Between a plastic end cap and a rubber wiper on a linear carriage lies this part. It spreads the screws' force over the cap, traps the ends of four retaining wires, and gives the rubber something to be moulded onto.

From the screw's axis:

- Cap: 39 mm wide, from 15 below to 9.5 above, corners R1.5; it runs in a channel 40 mm wide
- M2.5 button-head screws, heads 4.7 mm across: at ±9, 6.3 above, and ±6.3, 12 below
- An M3 grease nipple or blanking screw: 15 left, 2.8 above, seating on this part
- Screw: 12 mm, turning freely through the middle
- Wire ends: under the face, from 9.5 mm outward, 3.8 and 11 mm below
- Stack room along the axis for this part: 1.2 mm
- Grease and light dust; must not rust under the rubber

Rust under the rubber would lift it, so the plate is 304 stainless, with no coating to spoil the bond.

It is flat, so laser cutting gives the whole shape, and tumbling takes off the burrs before the rubber goes on. One millimetre fits the stack and covers the wires' ends.

The outline repeats the cap's, 39 x 24.5 mm with R1.5 corners. The plate therefore backs the rubber out to the cap's edge and still has 0.5 mm to the channel on each side. Only the rubber's four lips stand out past it, by 2 mm, into the rail's ball tracks.

The four holes are 2.9 mm for M2.5 screws, and the grease hole is 3.4 mm for M3. The nipple's and the blanking screw's heads then tighten against steel, and the plastic under them is not crushed. The 14 mm bore leaves 1 mm all round the turning screw; the rubber narrows that gap to 0.1 mm.

The model, in build123d:

```python
"""Seal plate. It lies on the end cap at z = 0"""

from build123d import *

CLEAR = {2.5: 2.9, 3: 3.4, 4: 4.5, 5: 5.5}
CAP_W = 39
CAP_TOP = 9.5
CAP_BOTTOM = -15
CAP_R = 1.5
CAP_SCREWS = [(side * x, y) for side in (-1, 1) for x, y in ((9, 6.3), (6.3, -12))]
GREASE_PORT = (-15, 2.8)
NIPPLE_D = 3
SEAL_PLATE_T = 1
SEAL_BORE = 14
SEAL_HOLES = [*[(x, y, CLEAR[2.5]) for x, y in CAP_SCREWS], (*GREASE_PORT, CLEAR[NIPPLE_D]), (0, 0, SEAL_BORE)]


def cap_outline(grow=0):
    with BuildSketch() as outline:
        with Locations((0, (CAP_TOP + CAP_BOTTOM) / 2)):
            RectangleRounded(CAP_W + 2 * grow, CAP_TOP - CAP_BOTTOM + 2 * grow, CAP_R)
    return outline.sketch


with BuildPart() as plate:
    extrude(cap_outline(), amount=SEAL_PLATE_T)
    for x, y, d in SEAL_HOLES:
        with Locations((x, y)):
            Hole(d / 2)

result = plate.part
```
